- Anchors a 17.2 mm armoured tow cable to a swivel. It is threaded over the cable first and slid down after the cable's end is potted.
- Datum: joint face with the swivel = 0, toward the cable positive. The swivel is 90 mm across there.
- Swivel spigot: a 66 mm land 25 long, then M64 × 2, ending at 47.
- Inside, an electric plug 26 mm across ends at 91. The cable's core needs about 50 mm more for a slack bow.
- The armour is potted in a steel cone, 50 mm outside and 60 long, which must be held from pulling out and from turning.
- A rubber bend restrictor, 35 mm bore and 50 mm at its large end, is stretched over the cable end.
- Pull: 30 kN.
- The inside is open to the sea at 35 MPa.
- One a year.

The cable pulls the potted cone against a floor, so the socket is a deep cup with a hole in its base, turned from 316 bar.

Plug and core need room up to about 140. The 60 mm cone follows, so the floor lies at 200. Behind it a 20 mm bore passes the cable, and the whole is 250 long.

Outside it is 90 mm to 175, then tapers to 50 at 220, where the restrictor's large end butts. A 36 mm neck, 30 long, stretches the restrictor's 35 mm bore by 1 mm and so grips it. The thinnest wall in the pull's path is at the floor, 68 outside and 50 inside: 30,000 / 1,650 mm² = 18 MPa.

One M6 screw locks the spigot's thread and another the cone. An 8 mm hole through the wall at 110 floods the inside, so the sea presses equally on both sides, and takes a pin spanner.

The model, in build123d:

```python
"""Cable socket. The joint face with the swivel lies at z = 370 here, and z grows toward the cable."""

from collections import namedtuple
from build123d import *

X = Vector(1, 0, 0)
Y = Vector(0, 1, 0)
UP = (Align.CENTER, Align.CENTER, Align.MIN)
Bore = namedtuple("Bore", "at along d depth tap tap_depth", defaults=(0, 0))
CORE = {4: 3.3, 5: 4.2, 6: 5, 8: 6.8, 12: 10.2, 22: 20.5, 30: 26.5, 64: 62}
RUN_PLAY = 0.06
SWIVEL_D = 90
BARREL_Z = 165
SOCKET_Z = 370
TAPER_ZS = (545, 590)
SOCKET_END = 620
SPIGOT_D = 66
SPIGOT_LAND = 25
SPIGOT_L = 47
SPIGOT_THREAD = 64
SPIGOT_MOUTH = (68, 11)
LOCK_AT = 7
SPANNER_D = 8
CONE_D = 50
CONE_ZS = (510, 570)
CABLE_BORE = 20
NOSE_D = 50
NECK_D = 36


def drill(bores):
    for b in bores:
        with Locations(Plane(b.at, z_dir=b.along)):
            Cylinder(b.d / 2, b.depth, align=UP, mode=Mode.SUBTRACT)
            if b.tap:
                Cylinder(b.tap / 2, b.tap_depth, align=UP, mode=Mode.SUBTRACT)


def half_section(points):
    """A turned outline from (diameter, z) pairs."""
    return Face(Wire.make_polygon([(d / 2, 0, z) for d, z in points]))


def spigot_seat(z):
    """The bore for the swivel's spigot, from the floor of the thread's relief out to the mouth at z."""
    floor, relief, (mouth_d, mouth_l) = z + SPIGOT_L + 8, SPIGOT_THREAD + 0.5, SPIGOT_MOUTH
    return [(relief, floor), (relief, floor - 5), (SPIGOT_THREAD, floor - 5), (SPIGOT_THREAD, z + SPIGOT_LAND + 2), (SPIGOT_D, z + SPIGOT_LAND + 1),
            (SPIGOT_D, z + mouth_l + 3), (mouth_d, z + mouth_l), (mouth_d, z)]


def lock_hole(at, way, wall):
    """An M6 thread through a wall, for a set screw."""
    return Bore(at, way, CORE[6], wall + 6, 6, wall + 3)


def spanner_hole(z, depth=SPANNER_D):
    return Bore((-SWIVEL_D / 2, 0, z), X, SPANNER_D, depth)


LOCKED = [(SPIGOT_D - RUN_PLAY, BARREL_Z + LOCK_AT), (SPIGOT_D - RUN_PLAY, SOCKET_Z + LOCK_AT), (CONE_D - 0.1, sum(CONE_ZS) / 2)]
BARREL_LOCK, *SOCKET_LOCKS = (lock_hole((0, SWIVEL_D / 2, z), -Y, (SWIVEL_D - d) // 2) for d, z in LOCKED)
SOCKET_BORES = [*SOCKET_LOCKS, spanner_hole(CONE_ZS[0] - 30, 26)]  # this one also floods the socket

with BuildPart() as socket:
    revolve(half_section([(SWIVEL_D - 2, SOCKET_Z), (SWIVEL_D, SOCKET_Z + 1), (SWIVEL_D, TAPER_ZS[0]), (NOSE_D, TAPER_ZS[1]), (NECK_D, TAPER_ZS[1]),
                          (NECK_D, SOCKET_END - 1), (NECK_D - 2, SOCKET_END), (CABLE_BORE, SOCKET_END), (CABLE_BORE, CONE_ZS[1]), (CONE_D, CONE_ZS[1]),
                          (CONE_D, SOCKET_Z + SPIGOT_L + 9), (CONE_D + 2, SOCKET_Z + SPIGOT_L + 8), *spigot_seat(SOCKET_Z)]))
    drill(SOCKET_BORES)

result = socket.part
```
